A small lock pawl swings on the side of a steel jaw in pruning shears. This pin is its axle and stays in the jaw for good.

- Jaw: 4 mm hardened plate, 5.1 mm hole, countersunk at 90° to 6.4 mm on the far face. A handle fits closely over that face, so nothing may stand proud.
- Pawl: 2 mm thick, 6.1 mm bore. It must swing freely after the pin is fixed.
- Room on the pawl's side: 5.9 mm radius, 4.5 mm deep from the jaw.
- Load: 1.4 kN across the pin, from the pawl, when the locked handles are pulled apart.
- Damp, with some grease.
- Yearly quantity: 100,000.

Riveting must not pinch the pawl, so the pin has a shoulder. The 6 mm part is 2.15 mm long and bears on the jaw, which leaves the 2 mm pawl 0.15 mm of float however hard the tail is set.

The tail is 5 mm in the 5.1 mm hole and is upset into the countersink, flush with the far face. Its shear stress is 1,400 / 19.6 = 71 MPa and its bending stress about 1,400 × 1.15 / 12.3 = 130 MPa, which leaves room for a soft steel that rivets without cracking: C10C, cold headed and zinc plated.

The head is 9 mm across and 1.5 mm thick. It overlaps the pawl's bore by about 1.4 mm all round and ends 3.65 mm from the jaw, inside the room available.

The part in CadQuery (millimetres):

```python
"""Pawl pin. As set: the shoulder bears on the jaw and the tail fills its countersink."""

import cadquery as cq

JAW_T = 4
PAWL_T = 2
PAWL_FLOAT = 0.15
PIN_D = 6
PIN_TAIL_D = 5
PIN_HEAD_D = 9
PIN_HEAD_H = 1.5
PIN_SET_D = 6.4

r, tail, head, flare = PIN_D / 2, PIN_TAIL_D / 2, PIN_HEAD_D / 2, PIN_SET_D / 2
under = -PAWL_T - PAWL_FLOAT

result = (
    cq.Workplane("XZ")
    .polyline([
        (0, under - PIN_HEAD_H),
        (head, under - PIN_HEAD_H),
        (head, under),
        (r, under),
        (r, 0),
        (tail, 0),
        (tail, JAW_T - flare + tail),
        (flare, JAW_T),
        (0, JAW_T),
    ])
    .close()
    .revolve(360, (0, 0, 0), (0, 1, 0))
    .faces("<Z")
    .edges()
    .fillet(0.4)
)
```
